This shaft takes the torque of a servo's last gear to the arm outside. Heights are from the lower face of its ball bearing.
- Bearing: 4 x 8 x 2 mm; inner ring 5.1 mm outside. Case top at 2.4, with a 5.4 mm hole.
- Arm: 25-tooth spline, module 0.18, 4.92 mm over the tips, socket 3 mm deep; the hub must clear the case. M2.5 screw entering 2.9 mm.
- Gear: below the bearing down to -3.35; bore 3.88 mm with two flats 3.08 mm apart.
- Passing wheels 5.9 mm away: 8.56 mm across at -6.9 to -6.4, and 8.3 mm at -5.4 to -3.6.
- Lower bush: bore 2.0 mm, 2 mm long, top at -7.08.
- Sensor fork: slot 1.16 mm, from -9.5 down to -12.1.
- 0.81 N m at stall; pushrod force up to 119 N, 5 mm above the bearing's middle.
- It must not pull out.

The spline is the largest step, so I make it the head. Its roots, at 4.12 mm, stand outside the 4.0 mm bearing seat, and a broach can pass right over. Bearing and gear are pressed on from the other end; the gear's press fit keeps the shaft from pulling out.

The spline stands 3.3 mm out of the case, which keeps a hub with a 3 mm socket 0.3 mm clear. It is tapped M2.5.

The gear's seat is 3.9 mm round with flats 3.1 mm apart, 0.02 mm tight. Below it the shaft necks to 2.8 mm. At full size it would hit the 8.56 mm wheel; now it clears it by 0.22 mm. The 1.975 mm journal runs in the bush, and its end is ground to a 1.2 mm blade that the fork grips by 0.04 mm.

Turned, hardened and ground 420 stainless easily bears a stall's torsion in the flatted seat, about 810 / 1.95³ = 110 MPa.

CAD program (CadQuery, mm):

```python
"""Output shaft, with z up from the blade's end; the bearing's lower face is at z = 10.7.

Levels count from the bottom of the servo's case, which puts that face at 32.7.
"""

import math
import cadquery as cq

HEIGHT = 35.1
LEAD_IN = 0.2
BACKLASH = 0.006  # off each tooth; with the play of bores and bush the output has about 0.8 degrees
WHEEL_GAP, OUTPUT_GAP = 0.15, 0.25  # between the wheels; under the output wheel, which floats with its shaft
HUB = 0.1
BRASS_WHEEL_W, SECOND_WHEEL_W, THIRD_WHEEL_W, FOURTH_WHEEL_W = 0.65, 0.5, 0.7, 1.8
DECK = 24.9
BEARING_LEVEL = 32.7
STEP = DECK + BRASS_WHEEL_W + WHEEL_GAP
THIRD_LEVEL = STEP + SECOND_WHEEL_W + WHEEL_GAP
FOURTH_LEVEL = THIRD_LEVEL + THIRD_WHEEL_W + WHEEL_GAP
OUTPUT_LEVEL = FOURTH_LEVEL + HUB + FOURTH_WHEEL_W + OUTPUT_GAP
SPLINE, SPLINE_D, SPLINE_L, SPLINE_CHAMFER = (0.18, 25, 0.2, 20), 4.92, 3.3, 0.3
ARM_SCREW_D = 2.5
ARM_TAP_DRILL, ARM_TAP_DEPTH, ARM_DRILL_DEPTH = 2.05, 4, 5
BEARING_BORE = 4
BEARING_W = 2
BEARING_SEAT_D = BEARING_BORE + 0.004
DRIVE_D = 3.9
DRIVE_FLATS = 3.1
DRIVE_IN = 0.1
NECK_D, JOURNAL_D, JOURNAL_L, DRIVE_CONE = 2.8, 1.975, 3.7, 0.3  # the journal keeps 0.01 of play in the pressed-in bush
BLADE_T, BLADE_L = 1.2, 1.5  # drives the sensor
SHAFT_LEVEL = STEP - JOURNAL_L
HEAD_LEVEL = BEARING_LEVEL + BEARING_W


def polar(r, angle):
    return r * math.cos(angle), r * math.sin(angle)


def half_tooth(gear, r, thin=BACKLASH):
    """Half the angle that an involute tooth spans at radius r."""
    module, teeth, shift, angle = gear
    alpha = math.radians(angle)
    roll = math.acos(min(module * teeth / 2 * math.cos(alpha) / r, 1))
    return (math.pi / 2 + 2 * shift * math.tan(alpha) - thin / module) / teeth + math.tan(alpha) - alpha - math.tan(roll) + roll


def toothed(gear, outside, thin=BACKLASH, relief=0):
    """A spur gear's outline with round roots and a tooth on +x."""
    module, teeth, shift, angle = gear
    tip, root = outside / 2 + relief, module * (teeth / 2 - 1.25 + shift) + relief
    start = max(module * teeth / 2 * math.cos(math.radians(angle)), root + 0.25 * module)
    radii, pitch = [start + (tip - start) * f for f in (0, 0.2, 0.55, 1)], math.tau / teeth
    outline = cq.Workplane("XY")
    for k in range(teeth):
        rising = [polar(r, k * pitch - half_tooth(gear, r, thin)) for r in radii]
        falling = [polar(r, k * pitch + half_tooth(gear, r, thin)) for r in reversed(radii)]
        outline = (
            outline.spline(rising)
            .threePointArc(polar(tip, k * pitch), falling[0])
            .spline(falling)
            .threePointArc(polar(root, (k + 0.5) * pitch), polar(start, (k + 1) * pitch - half_tooth(gear, start, thin)))
        )
    return outline.close()


def shaft_steps():
    """Diameters and levels of the output shaft, from the blade's end to the head."""
    cone, seat = OUTPUT_LEVEL + DRIVE_CONE, BEARING_LEVEL + DRIVE_IN
    return [(JOURNAL_D - 2 * LEAD_IN, SHAFT_LEVEL), (JOURNAL_D, SHAFT_LEVEL + LEAD_IN), (JOURNAL_D, STEP), (NECK_D, STEP),
            (NECK_D, cone - (DRIVE_D - NECK_D) / 2), (DRIVE_D, cone), (DRIVE_D, seat),
            (BEARING_SEAT_D, seat + DRIVE_IN), (BEARING_SEAT_D, HEAD_LEVEL)]


top = HEIGHT + SPLINE_L
chamfer_cone = cq.Solid.makeCone(
    SPLINE_D / 2 - SPLINE_CHAMFER + SPLINE_D, SPLINE_D / 2 - SPLINE_CHAMFER, SPLINE_D,
    pnt=cq.Vector(0, 0, top - SHAFT_LEVEL - SPLINE_D),
)
head = (
    toothed(SPLINE, SPLINE_D, 0)
    .extrude(top - HEAD_LEVEL)
    .translate((0, 0, HEAD_LEVEL - SHAFT_LEVEL))
    .intersect(cq.Workplane(obj=chamfer_cone))
)
shaft = (
    cq.Workplane("XZ")
    .polyline([(0, 0), *[(d / 2, z - SHAFT_LEVEL) for d, z in shaft_steps()], (0, HEAD_LEVEL - SHAFT_LEVEL)])
    .close()
    .revolve(360, (0, 0), (0, 1))
    .union(head)
)
for across, end in ((DRIVE_FLATS, BEARING_LEVEL + DRIVE_IN), (BLADE_T, SHAFT_LEVEL + BLADE_L)):
    # flats of the wheel's seat and of the blade
    flats = (
        cq.Workplane("XY")
        .rarray(1, across + DRIVE_D, 1, 2)
        .rect(DRIVE_D, DRIVE_D)
        .extrude(end - SHAFT_LEVEL)
    )
    shaft = shaft.cut(flats)

result = (
    shaft.faces(">Z").workplane(origin=(0, 0, top - SHAFT_LEVEL))
    .cskHole(ARM_SCREW_D, ARM_SCREW_D + 2 * LEAD_IN, 90, ARM_TAP_DEPTH)
    .faces(">Z").workplane(origin=(0, 0, top - SHAFT_LEVEL))
    .hole(ARM_TAP_DRILL, ARM_DRILL_DEPTH)
)
```
